- Carries the output socket of an electric lute on the edge of its wooden body.
- Socket: M9 bush, 7 mm long; a lock washer (0.5 mm) goes behind the panel, a washer (0.5 mm) and nut (2.5 mm) in front.
- The socket's works hang in a round hole in the wood, 22 mm in diameter, centred 24 mm above the body's back.
- The flat on the wood runs from 6 to 42 mm above the back in the middle, but only to about 39 mm at 17 mm to either side.
- A plug is pushed in and pulled out by hand at every gig, and the lead gets tugged.
- The socket must come out for repair.
- Sweat and rain. 200 a year.

The bush is too short to clamp wood, so a thin plate bridges the 22 mm hole. At 1.5 mm the clamped stack is 5 mm, well within the 7 mm bush.

The plate is 43 x 30 mm with 4 mm corners. Its height fits the flat, with 3 mm to spare at the bottom but almost none at the top near its ends. The socket sits in a 9.5 mm hole in the middle.

Four 2.2 mm screws on a 33 x 20 mm pattern hold it. They stand 19.3 mm from the centre, so more than 7 mm of wood remains between each pilot hole and the bore. Undoing them draws out the plate with its socket.

Stainless steel 304 needs no plating against sweat. The plate is laser cut, tumbled and polished. Pan-head screws need no countersinks, so all its holes come straight from the laser.

CAD program (CadQuery, mm):

```python
"""Jack plate. Origin in the middle of its rear face, 24 mm above the body's back; y points away from that back, z out of the wood."""

import cadquery as cq

JACK_HOLE = 9.5
JACK_PLATE, JACK_SCREWS, PLATE_R = (43, 30, 1.5), (33, 20), 4
JACK_SCREW = (2.2, 13)
CLEAR = {2.2: 2.4, 2.5: 2.7, 3: 3.4, 3.5: 4, 4: 4.5}


result = (
    cq.Workplane("XY")
    .box(*JACK_PLATE, centered=(True, True, False))
    .edges("|Z")
    .fillet(PLATE_R)
    .cut(cq.Workplane("XY").circle(JACK_HOLE / 2).extrude(JACK_PLATE[2]))
    .cut(
        cq.Workplane("XY")
        .rarray(*JACK_SCREWS, 2, 2)
        .circle(CLEAR[JACK_SCREW[0]] / 2)
        .extrude(JACK_PLATE[2])
    )
)
```
